This is the fixed ring gear of a steering gearbox's slow stage, and also a piece of its outer housing. Count from its joint with the front flange, positive towards the motor; the next housing joint is at 32 mm.

In the stage an 8-tooth sun and three 18-tooth planets (module 1.5, 20 degrees, shift +0.33, on a 20.5 mm radius) reduce 6.75 to 1. The planets lie from 10.7 to 28.7 mm. Behind them comes a loose thrust ring, 78.6 mm across and 1 mm thick, then the next housing's 78.94 mm spigot, which reaches 2 mm forwards.

The flange is 105 mm across with a 79 mm bore, 2.5 mm deep. Its eight M8 screws, on a 91 mm circle every 45 degrees from 0, reach 14 mm past the joint. From behind, four M6 screws at 22.5 degrees and every 90 reach 11 mm in, and two 4 mm dowels at 67.5 and 247.5 reach 6 mm in, all on that circle.

Reaction torque peaks at 77 Nm on the teeth; with the share of the fast stage and motor behind, the front joint carries 90 Nm. Hosed outside, greased inside; flange sealant closes the housing joints. 3,000 a year.

A ratio of 6.75 with an 8-tooth sun needs 46 internal teeth. They are broached in one pass, so the bore is open at both ends: the front spigot carries teeth right through, and the rear recess is wider than the tooth roots.

I turn the ring from 42CrMo4 tube. It isn't case-hardened after broaching, so it keeps its roundness, and the outside is blackened. Blackening alone won't stop rust on a ring that is hosed, so about 0.06 mm of epoxy paint goes on the degreased outside, with the joint faces, spigot, recess and bore masked.

The outside is 105 mm before painting, level with the flange; the paint stands 0.06 mm proud, where nothing fits over it. A 78.94 mm spigot, 2 mm long, centres the ring in front. The recess behind is 79 mm wide and 3.1 mm deep: 2 mm for the next spigot, 1 mm for the thrust ring and 0.1 mm of play.

The tooth roots reach 72.6 mm, which leaves 5.2 mm of steel to the M8 threads. Those are 17 mm long and the M6 threads 13 mm. The drilled holes overlap in depth, but they sit at different angles and pass each other. The dowel holes are 7 mm deep.

The model, in build123d:

```python
"""Output ring. z runs towards the motor from the front spigot's end, so the joint with the flange is at z = 2."""

from math import acos, cos, degrees, pi, radians, sin, tan
from build123d import *

BODY_D = 105  # before painting; the 0.06 of epoxy on the outside is not drawn
RING_L = 32
PLAY = 0.06
LEAD = 0.5
BOLT_R = 45.5
FLANGE_SCREWS = 8
FLANGE_M = 8
PRESSURE_ANGLE, BACKLASH = 20, 0.08
RING = (46, 1.5, 0.03, 66.4)
RING_ROOT_D = 72.6
SPIGOT_D, SPIGOT_L = 79, 2
THRUST = (18, 78.6, 1)  # bore, outside, thickness
END_PLAY = 0.1
RING_RECESS_L = SPIGOT_L + THRUST[2] + END_PLAY
TIE_M = 6
TIE_ANGLES = [22.5 + 90 * k for k in range(4)]
DOWEL, DOWEL_ANGLES, DOWEL_HOLE_L = (4, 12), [67.5, 247.5], 7
RING_THREAD_L, TIE_THREAD_L = 17, 13
PITCH = {3: 0.5, 4: 0.7, 5: 0.8, 6: 1, 8: 1.25, 10: 1.5}
TAP_DRILL = {3: 2.5, 4: 3.3, 5: 4.2, 6: 5, 8: 6.8, 10: 8.5}


def polar(r, angle):
    return r * cos(radians(angle)), r * sin(radians(angle))


def spaced(count, first=0):
    return [first + 360 * k / count for k in range(count)]


def drilled_depth(m, thread):
    """A blind tapped hole is drilled three pitches deeper than its thread."""
    return thread + 3 * PITCH[m]


FLANGE_SCREW_POINTS = [polar(BOLT_R, a) for a in spaced(FLANGE_SCREWS)]
TIE_POINTS = [polar(BOLT_R, a) for a in TIE_ANGLES]
DOWEL_POINTS = [polar(BOLT_R, a) for a in DOWEL_ANGLES]
RING_SECTION = [
    (SPIGOT_D - PLAY, 0, LEAD), (SPIGOT_D - PLAY, SPIGOT_L), (BODY_D, SPIGOT_L, 0.3), (BODY_D, SPIGOT_L + RING_L, 0.3),
    (SPIGOT_D, SPIGOT_L + RING_L, LEAD), (SPIGOT_D, SPIGOT_L + RING_L - RING_RECESS_L), (RING[3], SPIGOT_L + RING_L - RING_RECESS_L, LEAD), (RING[3], 0, LEAD)]


def section_points(corners):
    """The section as (radius, z) points, with its chamfers cut."""
    plain, points = [Vector(c[0] / 2, c[1]) for c in corners], []
    for k, (corner, p) in enumerate(zip(corners, plain)):
        neighbours = (plain[k - 1], plain[(k + 1) % len(plain)])
        points += [p + (q - p).normalized() * corner[2] for q in neighbours] if len(corner) > 2 and corner[2] else [p]
    return [(p.X, p.Y) for p in points]


def section(corners):
    with BuildSketch(Plane.XZ) as sketch:
        with BuildLine():
            Polyline(*section_points(corners), close=True)
        make_face()
    return sketch.sketch


def blind_hole(d, depth, m=0, thread=0):
    """What a drill, and a tap of size m after it, take away below z = 0."""
    mouth = [(m, 0), (m, -thread), (d, -thread)] if m else [(d, 0)]
    with BuildPart() as hole:
        revolve(section([(0, 0), *mouth, (d, -depth), (0, -depth - d / 2 * tan(radians(20)))]))
    return hole.part


def tapped_hole(m, thread):
    return blind_hole(TAP_DRILL[m], drilled_depth(m, thread), m, thread)


def face_up(z, points):
    return [Location((x, y, z)) for x, y in points]


def face_down(z, points):
    return [Location((x, y, z), (180, 0, 0)) for x, y in points]


def flank(gear, low_d, high_d, thinner):
    """One flank as (radius, degrees from the tooth's middle); radial under the base circle."""
    teeth, module, shift, _ = gear
    alpha = radians(PRESSURE_ANGLE)
    base = module * teeth / 2 * cos(alpha)
    half = (pi / 2 + 2 * shift * tan(alpha) - thinner / module) / teeth + tan(alpha) - alpha
    start = max(low_d / 2, base)
    radii = [start + (high_d / 2 - start) * (k / 6) ** 1.5 for k in range(7)]
    return [(r, degrees(half - tan(acos(base / r)) + acos(base / r))) for r in radii]


def toothed(gear, low_d, high_d, thinner):
    """An outline with a tooth on +x: a wheel, or the hollow of an internal gear or spline."""
    side, step = flank(gear, low_d, high_d, thinner), 360 / gear[0]
    (foot_r, foot), (_, crest) = side[0], side[-1]
    with BuildLine() as tooth:
        for way in (-1, 1):
            Spline(*[polar(r, way * w) for r, w in side])
            if foot_r > low_d / 2 + 1e-6:
                Line(polar(low_d / 2, way * foot), polar(foot_r, way * foot))
        ThreePointArc(*[polar(high_d / 2, w) for w in (-crest, 0, crest)])
        ThreePointArc(*[polar(low_d / 2, w) for w in (foot, step / 2, step - foot)])
    with BuildSketch() as sketch:
        make_face([edge.rotate(Axis.Z, a) for a in spaced(gear[0]) for edge in tooth.edges()])
    return sketch.sketch


RING_TEETH = (RING, RING[3] - 0.1, RING_ROOT_D, -BACKLASH)

screw, tie, dowel = tapped_hole(FLANGE_M, RING_THREAD_L), tapped_hole(TIE_M, TIE_THREAD_L), blind_hole(DOWEL[0], DOWEL_HOLE_L)
with BuildPart() as ring:
    revolve(section(RING_SECTION))
    extrude(toothed(*RING_TEETH), amount=SPIGOT_L + RING_L, dir=(0, 0, 1), mode=Mode.SUBTRACT)
    with Locations(*face_down(SPIGOT_L, FLANGE_SCREW_POINTS)):
        add(screw, mode=Mode.SUBTRACT)
    with Locations(*face_up(SPIGOT_L + RING_L, TIE_POINTS)):
        add(tie, mode=Mode.SUBTRACT)
    with Locations(*face_up(SPIGOT_L + RING_L, DOWEL_POINTS)):
        add(dowel, mode=Mode.SUBTRACT)

result = ring.part
```
